Two AAA cells in a toy's sound unit are changed from below, and a child must not reach them without a tool. This part shuts their bay. Sizes are in mm from the bay's centre on the unit's underside, x along the cells, z into the unit.

- Bay opening: 51.3 × 23.2. Contacts and ribs begin at z = 2. One rib, 1 wide, runs between the cells from x = −12 to 12.
- At −x the unit's floor, 2 thick, has an edge at x = −27.8 to hook over. The slot there is 8.4 wide and 3.85 deep, and the contact beside it is notched to let a tab pass, 8.8 wide and up to z = 4.05.
- At x = 31.5 there is a round pocket, 7.4 across and 3.5 deep. Above it an M2 nut begins at z = 5.
- A wedge-shaped recess 1.9 deep joins bay and pocket, narrowing from 15.2 at the bay's end to 7 at x = 31.5.
- The M2 × 6 screw has a head 4 across and 1.6 high. It must stay with the door, held by a 4 × 0.3 retaining washer.
- The toy's weight, 6 N, may rest on it.
- Yearly: 10,000. The mould opens along z.

One screw is enough if the other end hooks, so the door has a tab at −x and a screw ear at +x. It is injection moulded in ABS, 1.8 mm thick, which leaves 0.2 mm to the contacts. Held only at tab and screw, with 6 N at its middle, it would see 6 × 59 / 4 / 12.4 = 7 MPa and sag 6 × 59³ / (48 × 2300 × 11.2) = 1 mm. But after 0.2 mm it lies on the rib between the cells, which carries the load, so it reaches neither. The plate is 0.2 mm smaller than the bay each way.

The tab is 8 mm wide and 1.5 mm thick, and reaches 1.8 mm over the floor's edge. Nothing lies under it in the mould's line of opening, so it needs no slide.

The ear is 7 mm across and fills the pocket's 3.5 mm depth, and a wedge-shaped neck ties it to the plate. The screw's head sits in a counterbore 1.8 mm deep, 0.2 mm below the surface. On the inner side a recess 0.3 mm deep takes the retaining washer, which leaves 1.4 mm of plastic between the two. The 6 mm screw ends at z = 7.8, so it passes right through the nut.

The part in CadQuery (millimetres):

```python
"""Cell door: a tab at -x, and a sunk ear for its screw at +x. The origin is the middle of the unit's underside, and the bay's centre lies at y = -10.5."""

import math
import cadquery as cq

WALL = 2
THIN_WALL = 1.5
RIB_DRAFT = 0.6
HEAD_BORE_D = 4.8
CELL_L = 44.3
CONTACT_T = 0.3
DIMPLE_H = 0.8
SPRING_FITTED = 5.6
BAY_Y = -10.5
BAY_W = 23.2
BAY_L = CELL_L + SPRING_FITTED + DIMPLE_H + 2 * CONTACT_T
DOOR_T = 1.8
DOOR_PLAY = 0.2
TAB_W, TAB_T, TAB_REACH, TAB_Z = 8, 1.5, 1.8, WALL + 0.15
TAB_EDGE = BAY_L / 2 + THIN_WALL + 0.65  # the floor's edge, over which the door's tab hooks
DOOR_SCREW_X, DOOR_NECK_W, DOOR_EAR_D, DOOR_EAR_H, DOOR_SEAT_Z = 31.5, 16, 7, 3.5, 1.8
KEEPER_D = 4
KEEPER_T = 0.3


def peg(at, d, root, tip):
    """A drafted boss or cored hole that is d across at its tip."""
    height = abs(tip - root)
    root_r = d / 2 + height * math.tan(math.radians(RIB_DRAFT))
    return cq.Workplane(obj=cq.Solid.makeCone(root_r, d / 2, height, cq.Vector(*at, root), cq.Vector(0, 0, tip - root)))


def door_neck(grow, height):
    """The wedge from the cell door to its ear."""
    half = [(BAY_L / 2 - 1, DOOR_NECK_W / 2 + grow), (DOOR_SCREW_X, DOOR_EAR_D / 2 - 0.3 + grow)]
    points = [(x, BAY_Y - y) for x, y in half] + [(x, BAY_Y + y) for x, y in half[::-1]]
    return cq.Workplane("XY").polyline(points).close().extrude(height)


step, tip = -TAB_EDGE + DOOR_PLAY, -TAB_EDGE - TAB_REACH
tab = (
    cq.Workplane("XZ", origin=(0, BAY_Y, 0))
    .polyline([
        (-BAY_L / 2 + 1, 0),
        (-BAY_L / 2 + 1, DOOR_T),
        (-BAY_L / 2 - 0.2, DOOR_T),
        (-BAY_L / 2 - 0.3, TAB_Z + TAB_T),
        (tip, TAB_Z + TAB_T - 0.15),
        (tip, TAB_Z),
        (step, TAB_Z),
        (step, 0),
    ])
    .close()
    .extrude(TAB_W / 2, both=True)
)

door = (
    cq.Workplane("XY", origin=(0, BAY_Y, 0))
    .rect(BAY_L - DOOR_PLAY, BAY_W - DOOR_PLAY)
    .extrude(DOOR_T)
    .edges("|Z")
    .fillet(0.6)
    .union(door_neck(0, DOOR_T))
    .union(tab)
    .union(peg((DOOR_SCREW_X, BAY_Y), DOOR_EAR_D, 0, DOOR_EAR_H))
    .cut(peg((DOOR_SCREW_X, BAY_Y), HEAD_BORE_D - 0.3, 0, DOOR_SEAT_Z))
    .copyWorkplane(cq.Workplane("XY", origin=(DOOR_SCREW_X, BAY_Y, DOOR_EAR_H)))
    .pushPoints([(0, 0)])
    .cboreHole(2.2, KEEPER_D + 0.4, KEEPER_T)
)

result = door
```
